Parallel axles on one side of a vehicle are linked by roller chains, and this wheel carries a chain on its axle. The chain is ISO 606 80H: 25.4 mm pitch, 15.88 mm rollers, 15.75 mm between inner plates. The ratio is 1:1, and the pitch radius should be near 77 mm. The axle has a 24-tooth spline of module 1.5 with 25 degree flanks and 38 mm tips. Each sprocket has 51 mm of axle, the chain's plane lying 14 mm from one end. It must stay in line with its chain. On firm ground it passes 2.03 kN m; silt gets into the drive. The need is 500 a year.

Nineteen teeth give a pitch radius of 77.2 mm, and 2.03 kN m then pulls the chain with 26 kN. C45 is turned to shape, and the milled teeth are induction hardened against grit while the hub stays tough. The teeth are 14.6 mm wide, to enter the chain's 15.75 mm.

The hub is 62 mm across and 47 mm long, 14 mm to one side of the chain's plane and 33 mm to the other. That uses nearly all the room and leaves 4 mm to the next place. Over this length the broached spline's flanks carry about 54 MPa with three quarters of the teeth bearing.

An M8 set screw, 20 mm from the chain's plane, bears on one tooth of the axle's spline. It only holds the sprocket in line, since the spline takes all the torque.

The part in CadQuery (millimetres):

```python
"""Axle sprocket."""

import math
import cadquery as cq

SPLINE_M = 1.5
SPLINE_Z = 24
SPLINE_ANGLE = 25
STACK = 51
TEETH_IN = 14
STACK_GAP = 4
BIG = (25.4, 15.88, 15.75, 4, 4, 24.1, 7.94)  # ISO 606 80H
LINK_TEETH = 19
SPROCKET_HUB = 62


def polar(r, angle, x=0, y=0):
    return x + r * math.cos(math.radians(angle)), y + r * math.sin(math.radians(angle))


def toothed(module, teeth, backlash, pressure, tip, root):
    """Involute teeth, one of them on +x."""
    pitch = module * teeth / 2
    base, low, high = pitch * math.cos(math.radians(pressure)), pitch - root * module, pitch + tip * module

    def involute(r):
        return math.tan(math.acos(base / r)) - math.acos(base / r)

    def half(r):
        return math.degrees((math.pi * module / 2 - backlash) / 2 / pitch + involute(pitch) - involute(r))

    middle, step = low + 0.4 * (high - low), 360 / teeth
    outline = cq.Workplane("XY").moveTo(*polar(low, -half(low)))
    for k in range(teeth):
        at = step * k
        outline = (
            outline.threePointArc(polar(middle, at - half(middle)), polar(high, at - half(high)))
            .threePointArc(polar(high, at), polar(high, at + half(high)))
            .threePointArc(polar(middle, at + half(middle)), polar(low, at + half(low)))
            .threePointArc(polar(low, at + step / 2), polar(low, at + step - half(low)))
        )
    return outline.close()


def spline_bore(teeth=SPLINE_Z):
    return toothed(SPLINE_M, teeth, -0.05, SPLINE_ANGLE, 1.1, 1.0)


def pitch_radius(chain, teeth):
    return chain[0] / 2 / math.sin(math.pi / teeth)


def tip_radius(chain, teeth):
    return round(pitch_radius(chain, teeth) + 0.36 * chain[1])


def sprocket_gap(chain, teeth):
    """One tooth gap to ISO 606, on +x."""
    p, seat, flank, half = pitch_radius(chain, teeth), 0.505 * chain[1], 0.12 * chain[1] * (teeth + 2), 70 - 45 / teeth
    cx, cy = polar(seat + flank, 180 - half, p)
    reach = math.degrees(0.66 * chain[1] / flank)
    up = [polar(flank, -half + reach * k, cx, cy) for k in (0, 0.5, 1)]
    down = [(x, -y) for x, y in reversed(up)]
    far = p + chain[1]
    return (
        cq.Workplane("XY")
        .moveTo(*down[0])
        .threePointArc(down[1], down[2])
        .threePointArc((p - seat, 0), up[0])
        .threePointArc(up[1], up[2])
        .lineTo(far, up[2][1])
        .lineTo(far, down[0][1])
        .close()
    )


def sprocket_blank(chain, teeth, bore, hub, low, high):
    """Teeth about z = 0, hub from low to high."""
    tip, half, edge = tip_radius(chain, teeth), round(0.465 * chain[2], 1), round(0.1 * chain[0], 1)
    points = [
        (bore / 2, low + 0.5),
        (bore / 2 + 0.5, low),
        (hub / 2 - 1, low),
        (hub / 2, low + 1),
        (hub / 2, -half),
        (tip - 4 * edge, -half),
        (tip, edge - half),
        (tip, half - edge),
        (tip - 4 * edge, half),
        (hub / 2, half),
        (hub / 2, high - 1),
        (hub / 2 - 1, high),
        (bore / 2 + 0.5, high),
        (bore / 2, high - 0.5),
    ]
    return cq.Workplane("XZ").polyline(points).close().revolve(360, (0, 0, 0), (0, 1, 0))


SET_SCREW_AT = 20

bore = SPLINE_M * (SPLINE_Z - 2)
blank = sprocket_blank(BIG, LINK_TEETH, bore, SPROCKET_HUB, -TEETH_IN, STACK - TEETH_IN - STACK_GAP)

gap = sprocket_gap(BIG, LINK_TEETH).extrude(STACK, both=True).val()
gaps = cq.Workplane("XY").polarArray(0, 0, 360, LINK_TEETH).eachpoint(lambda loc: gap.moved(loc))

# set screw on a tooth of the spline: it holds the sprocket in line with its chain
set_screw = cq.Workplane("YZ", origin=(SPROCKET_HUB / 2, 0, SET_SCREW_AT)).circle(4).extrude(-16)

result = blank.cut(gaps).cut(spline_bore().extrude(STACK, both=True)).cut(set_screw)
```
